- Job: close the front of a 42 mm stepper motor, carry its front bearing and locate the motor on a gripper head. 1,000 a year.
- Datum: the stator's front face, z forwards.
- Stator: 42 mm square, bore 22 mm. The rotor turns in it with a 0.08 mm air gap and ends 1.5 mm behind its front face.
- Windings stand 3 mm out of the stator, between radii of 12.4 and 17.4 mm.
- Bearing 8 x 19 x 6 mm, from z = 0 to 6. It pushes forwards with up to 170 N. Its shields are 16.6 mm across and lie 0.3 mm below its faces; its outer ring has 0.2 mm chamfers.
- A 15.4 mm wheel on the shaft goes in from behind and runs in front of the bearing at up to 1,000 rpm.
- Head: 22 mm pilot bore and M3 on a 31 mm square. Two screws at opposite corners pass through to the head; the other two clamp the motor and end in this part, 6.2 mm deep.

Everything here hangs on one axis: with an air gap of 0.08 mm, stator, bearing and head must be concentric. I mill the cap from 6061 in two set-ups and anodise it black.

A spigot of 21.96 mm rises 1 mm into the stator's bore, and the 19 mm bearing seat is bored inside it. On the other side a pilot of the same diameter, 2 mm high, enters the head.

The bearing's thrust goes to a lip with a 16.2 mm bore, which meets the outer ring over 1 mm all round, outside the shield. The bore can't be much smaller, because the 15.4 mm wheel has to pass it. With the pilot on top, the lip is 4 mm thick.

A ring-shaped room 4 mm deep and 37 mm across clears the windings by 1 mm. Two corner holes are 3.4 mm for the through screws. The other two are tapped M3, so the motor holds together by itself before it meets the head.

CAD program (build123d, mm):

```python
"""Front cap. Here z points backwards, into the stator."""

from collections import namedtuple
from build123d import *

LEAD_IN = 0.3
EDGE_BREAK = 0.2
Blind = namedtuple("Blind", "d depth core core_depth pitch", defaults=[None])  # tapped, or reamed if it has no pitch
FRAME = 42
BOLT_PITCH = 31
BOLT_HOLE = 3.4
PILOT_D, PILOT_H, PILOT_PLAY = 22, 2, 0.04
FRONT_CAP_H = 8
FRONT_CORNER = 4.5
FRONT_CHAMFER = 0.6
COVER_BOLTS = [(s * BOLT_PITCH / 2, s * BOLT_PITCH / 2) for s in (-1, 1)]
TIE_BOLTS = [(-x, y) for x, y in COVER_BOLTS]
STATOR_BORE = 22
COIL_ROOM_D = 37
FRONT_ROOM_H = 4
SPIGOT_H = 1
BEARING_D = 19
BEARING_H = 6
LIP_BORE = 16.2
BOLT_TAP = Blind(3, 9.5, 2.5, 10.5, 0.5)
UNDER_FACE = (Align.CENTER, Align.CENTER, Align.MAX)


def octagon(width, depth, corner):
    with BuildSketch() as outline:
        Rectangle(width, depth)
        chamfer(outline.vertices(), corner)
    return outline.sketch


def rims(part, z, *diameters):
    """The round edges of these diameters at height z."""
    circles = part.edges().filter_by(GeomType.CIRCLE).filter_by_position(Axis.Z, z - 0.01, z + 0.01)
    return [e for e in circles if any(abs(2 * e.radius - d) < 0.01 for d in diameters)]


def end_cap(height, corner, edge, room, seat):
    """The cap without its screw holes and pilot. The stator lies on z = 0, and the spigot rises into its bore."""
    spigot = STATOR_BORE - PILOT_PLAY
    with BuildPart() as cap:
        extrude(octagon(FRAME, FRAME, corner), amount=-height)
        chamfer(cap.edges().group_by(Axis.Z)[-1], EDGE_BREAK)
        chamfer(cap.edges().group_by(Axis.Z)[0], edge)
        Cylinder(COIL_ROOM_D / 2, room, align=UNDER_FACE, mode=Mode.SUBTRACT)
        with Locations((0, 0, SPIGOT_H)):
            Cylinder(spigot / 2, room + SPIGOT_H, align=UNDER_FACE)
            CounterBoreHole(LIP_BORE / 2, BEARING_D / 2, seat + SPIGOT_H)
        chamfer(rims(cap, SPIGOT_H, spigot, BEARING_D), LEAD_IN)
    return cap.part


with BuildPart() as cap:
    add(end_cap(FRONT_CAP_H, FRONT_CORNER, FRONT_CHAMFER, FRONT_ROOM_H, BEARING_H))
    for places, across in ((COVER_BOLTS, BOLT_HOLE), (TIE_BOLTS, BOLT_TAP.d)):  # tapped for the tie screws
        with Locations(*[(x, -y) for x, y in places]):
            Hole(across / 2)
    with BuildSketch(Plane.XY.offset(-FRONT_CAP_H)):  # NEMA 17 pilot
        Circle((PILOT_D - PILOT_PLAY) / 2)
        Circle(LIP_BORE / 2, mode=Mode.SUBTRACT)
    extrude(amount=-PILOT_H)
    chamfer(rims(cap, -FRONT_CAP_H - PILOT_H, PILOT_D - PILOT_PLAY), LEAD_IN)

result = cap.part
```
